A lid is needed for the resolver's room at the back of a servomotor. It also has to stop fingers, because a fan turns behind it and a sheet-metal shroud with an open window passes over it.

From the shield's rear face, on the axis, x right seen from the rear:
- The face is an octagon, 190 across its sides and 196 across its cut corners.
- The room has a radius of 83, cut flat 75 above the axis. A gasket 3.6 wide runs round it, in a rebate in the shield; it stands 0.4 proud, and is squeezed until metal meets metal.
- Four M5 threads at radius 92.5, at 45°, one on each diagonal.
- The shaft's tip stands 3 behind the face, and leads up to 4.5.
- Two M6 screws at (−38, 85) and (−14, 85) pass through and clamp a lifting bracket behind; it carries up to 30 kg.
- The shroud slides on from the rear. Its top's underside is 106.5 above the axis. The window, 106 wide between lips that hang down, ends at the face.

Coolant spray reaches the joint. Build rate: 1,500 a year.

Lid and finger stop can be one piece if it is cast, so I take A356 from a gravity die, faced on both sides and drilled in a jig.

The plate is 10 thick. A hollow 6 deep over the room clears the shaft's tip by 3 and the leads by 1.5, and leaves a 4 mm wall. Outside the hollow the metal stays at full thickness, so the M6 screws clamp the bracket through solid aluminium, and the gasket gets a flat, stiff rim.

A crest 102 wide rises from the top edge to 104.5 above the axis. It shuts the window's rear end and leaves 2 mm to the shroud's top and to each lip, enough for the shroud to slide past but not for a finger. The outer sides taper by 2° for the die, the hollow by 3°. The holes are plain clearance, 5.5 and 6.6.

The model, in OpenSCAD:

```openscad
// Resolver cover.

$fn = 96;

CLEAR = [[3, 3.4], [4, 4.5], [5, 5.5], [6, 6.6], [8, 9.0]];
STOCK = 1.5;  // on the castings' machined faces
DRAFT = 2;
DRUM_CORNER = 6;
ROOM_R = 83;
ROOM_TOP = 75;
ROOM_CORNER = 10;
ROOM_DRAFT = 3;
ROOM_FILLET = 3;
COVER = 189.5;
COVER_FLAT = 43.5;
COVER_T = 10;
COVER_WALL = 4;
COVER_SCREW_R = 92.5;
CREST_GAP = 2;  // the cover's crest stands so far from the shroud's top and lips
CREST_CORNER = 3;
BRACKET_XS = [-38, -14];
BRACKET_Y = 85;
SHROUD = 216;
SHEET = 1.5;
WINDOW_W = 106;
TOP = SHROUD / 2;
FACET = 2;  // degrees of arc to a facet

function polar(r, degrees) = [r * cos(degrees), r * sin(degrees)];

COVER_HOLES = [for (k = [0:3]) polar(COVER_SCREW_R, 45 + 90 * k)];
BRACKET_HOLES = [for (x = BRACKET_XS) [x, BRACKET_Y]];

// Centres of the octagon's corner arcs
oct_far = COVER / 2 - DRUM_CORNER;
oct_near = COVER_FLAT - DRUM_CORNER * tan(22.5);

// Centres of the crest's arcs: its top corners, and the hollows at its foot
crest_x = WINDOW_W / 2 - CREST_GAP;
crest_y = TOP - SHEET - CREST_GAP;
top_x = crest_x - CREST_CORNER;
top_y = crest_y - CREST_CORNER;
foot_x = crest_x + CREST_CORNER;
foot_y = COVER / 2 + COVER_FLAT + CREST_CORNER * sqrt(2) - foot_x;

// Counterclockwise: centre, radius (negative for a hollow), outward normal from and to
COVER_ARCS = [
    [[oct_far, oct_near], DRUM_CORNER, 0, 45],
    [[foot_x, foot_y], -CREST_CORNER, 45, 0],
    [[top_x, top_y], CREST_CORNER, 0, 90],
    [[-top_x, top_y], CREST_CORNER, 90, 180],
    [[-foot_x, foot_y], -CREST_CORNER, 180, 135],
    [[-oct_far, oct_near], DRUM_CORNER, 135, 180],
    [[-oct_far, -oct_near], DRUM_CORNER, 180, 225],
    [[-oct_near, -oct_far], DRUM_CORNER, 225, 270],
    [[oct_near, -oct_far], DRUM_CORNER, 270, 315],
    [[oct_far, -oct_near], DRUM_CORNER, 315, 360]
];

// The room's corners run into its circle, which leaves their shared end points to them
room_y = ROOM_TOP - ROOM_CORNER;
room_x = sqrt(pow(ROOM_R - ROOM_CORNER, 2) - pow(room_y, 2));
room_a = atan2(room_y, room_x);
ROOM_ARCS = [
    [[room_x, room_y], ROOM_CORNER, room_a, 90],
    [[-room_x, room_y], ROOM_CORNER, 90, 180 - room_a],
    [[0, 0], ROOM_R, 180 - room_a + FACET, 360 + room_a - FACET]
];

// The outline at height z, drawn in by inset
function outline(arcs, inset, z) = [
    for (a = arcs)
        let (steps = ceil(abs(a[3] - a[2]) / FACET))
        for (i = [0:steps])
            let (p = a[0] + polar(a[1] - inset, a[2] + (a[3] - a[2]) * i / steps))
            [p[0], p[1], z]
];

// A solid through outlines of equally many points, from the lowest up
module loft(outlines) {
    n = len(outlines[0]);
    last = len(outlines) - 1;
    polyhedron(
        points = [for (o = outlines, p = o) p],
        faces = concat(
            [[for (i = [0:n - 1]) i]],
            [[for (i = [n - 1:-1:0]) last * n + i]],
            [for (k = [0:last - 1], i = [0:n - 1])
                let (j = (i + 1) % n, low = k * n, high = low + n)
                [low + i, high + i, high + j]],
            [for (k = [0:last - 1], i = [0:n - 1])
                let (j = (i + 1) % n, low = k * n, high = low + n)
                [low + i, high + j, low + j]]
        )
    );
}

// The room's hollow, with drafted walls and a fillet round its floor
module resolver_room(steps = 10) {
    arc_z = COVER_T - COVER_WALL - ROOM_FILLET;
    arc_inset = (arc_z + STOCK) * tan(ROOM_DRAFT) + ROOM_FILLET / cos(ROOM_DRAFT);
    loft(concat(
        [outline(ROOM_ARCS, 0, -STOCK)],
        [for (i = [0:steps])
            let (a = ROOM_DRAFT + (90 - ROOM_DRAFT) * i / steps)
            outline(ROOM_ARCS, arc_inset - ROOM_FILLET * cos(a), arc_z + ROOM_FILLET * sin(a))]
    ));
}

// Its crest shuts the rear end of the shroud's window, and keeps fingers from the fan.
module cover_casting() {
    difference() {
        loft([for (z = [0, COVER_T]) outline(COVER_ARCS, (z + STOCK) * tan(DRAFT), z)]);
        resolver_room();
    }
}

difference() {
    cover_casting();
    for (holes = [[COVER_HOLES, 5], [BRACKET_HOLES, 6]])
        for (p = holes[0])
            translate([p[0], p[1], -1])
                cylinder(d = lookup(holes[1], CLEAR), h = COVER_T + 2);
}
```
